Two of these, one at each end, hold an ion pump's inner parts in its body: 600 a year. The datum is on the upright face towards the anode, at the anode's mid-height and on the centre plane.

- Two insulators, each in a steel cup 14 mm across with a 1 mm floor, bear on that face 24 mm above and below, held by M3 screws from outside.
- Cathode lips are held at the outer face by M3 screws, 35 mm above and below and 6 mm either side. At one end of the pump they are screwed tight; at the other they stand 1.5 mm off the face and slide on shoulder screws, as the steel outgrows them when hot. The lips are flat only up to 11.25 mm from the centre plane.
- Two ledges with M3 threads face down, 53.5 mm below the datum. Their screws are 11 mm inward and 21 mm either side. The welded body may put them 1 mm out lengthwise.

The part enters from below, through a channel 56 mm wide and a pocket 33 mm wide. The roof is 43.5 mm above the datum. Each support carries about 3 N, in vacuum, at up to 450 °C. No gas may be trapped.

The cathode screws need thread, so the sheet is 3 mm: six turns of M3, tapped right through so that no gas stays behind the screws. The insulators' screws pass through 3.4 mm holes.

The upright is 22 mm wide. Its edges, 11 mm from the centre plane, stay on the flat of the cathodes' lips. It ends 41 mm above the datum, 2.5 mm below the roof.

At the bottom it folds inward with a 4 mm inside radius and widens into a foot of 52 × 12 mm, which clears the channel by 2 mm a side. The foot comes up against the ledges and is screwed from below. Its slots, 5.5 × 3.8 mm, let it shift 1.25 mm lengthwise each way to suit the welded body.

It is 304L, laser cut and folded once.

The model, in build123d:

```python
"""Element support, placed as in the pump: the brief's datum is at (73.5, 0, 70), with the anode toward -X and Z up."""

from build123d import *

CELL_D = 16
COLUMNS = 7
ANODE_Z = 70
CATHODE_SCREW_Y = 6
CATHODE_SCREW_PITCH = 70
BRACKET_T = 1.5
BRACKET_W = 12
STANDOFF_L = 15
STANDOFF_PITCH = 3 * CELL_D
SHIELD_T = 1
SUPPORT_T, SUPPORT_R, SUPPORT_W, SUPPORT_TOP = 3, 4, 22, 111
FOOT_Z, FOOT_W, FOOT_SCREW_X, FOOT_SCREW_Y = 16.5, 52, 62.5, 21
SCREW_D = 3
SCREW_HOLE = 3.4
SLOT_L, SLOT_W = 5.5, 3.8  # the foot is set to the welded body
ANODE_X = COLUMNS * CELL_D / 2
SUPPORT_X = ANODE_X + BRACKET_T + STANDOFF_L + SHIELD_T
SUPPORT_FOLD = ([(SUPPORT_X + SUPPORT_T / 2, SUPPORT_TOP), (SUPPORT_X + SUPPORT_T / 2, FOOT_Z - SUPPORT_T / 2),
                 (FOOT_SCREW_X - BRACKET_W / 2, FOOT_Z - SUPPORT_T / 2)], SUPPORT_T, SUPPORT_R)


def folded(plane, fold, width):
    """A strip with square bends, along a middle line in that plane."""
    line, t, r = fold
    points = [Vector(point) for point in line]
    with BuildPart() as sheet:
        with BuildSketch(plane):
            with BuildLine():
                here = points[0]
                for corner, after in zip(points[1:], points[2:]):
                    leg = Line(here, corner + (here - corner).normalized() * (r + t / 2))
                    here = corner + (after - corner).normalized() * (r + t / 2)
                    TangentArc(leg @ 1, here, tangent=leg % 1)
                Line(here, points[-1])
            trace(line_width=t)
        extrude(amount=width / 2, both=True)
    return sheet.part


with BuildPart() as support:
    add(folded(Plane.XZ, SUPPORT_FOLD, SUPPORT_W))
    with BuildSketch(Pos(FOOT_SCREW_X, 0, FOOT_Z)):
        Rectangle(BRACKET_W, FOOT_W)
        with GridLocations(0, 2 * FOOT_SCREW_Y, 1, 2):
            SlotOverall(SLOT_L, SLOT_W, mode=Mode.SUBTRACT)
    extrude(amount=-SUPPORT_T)
    with Locations(Pos(SUPPORT_X, 0, ANODE_Z) * Rot(0, 90, 0)):
        with GridLocations(STANDOFF_PITCH, 0, 2, 1):
            Hole(SCREW_HOLE / 2)
        with GridLocations(CATHODE_SCREW_PITCH, 2 * CATHODE_SCREW_Y, 2, 2):
            Hole(SCREW_D / 2)

result = support.part
```
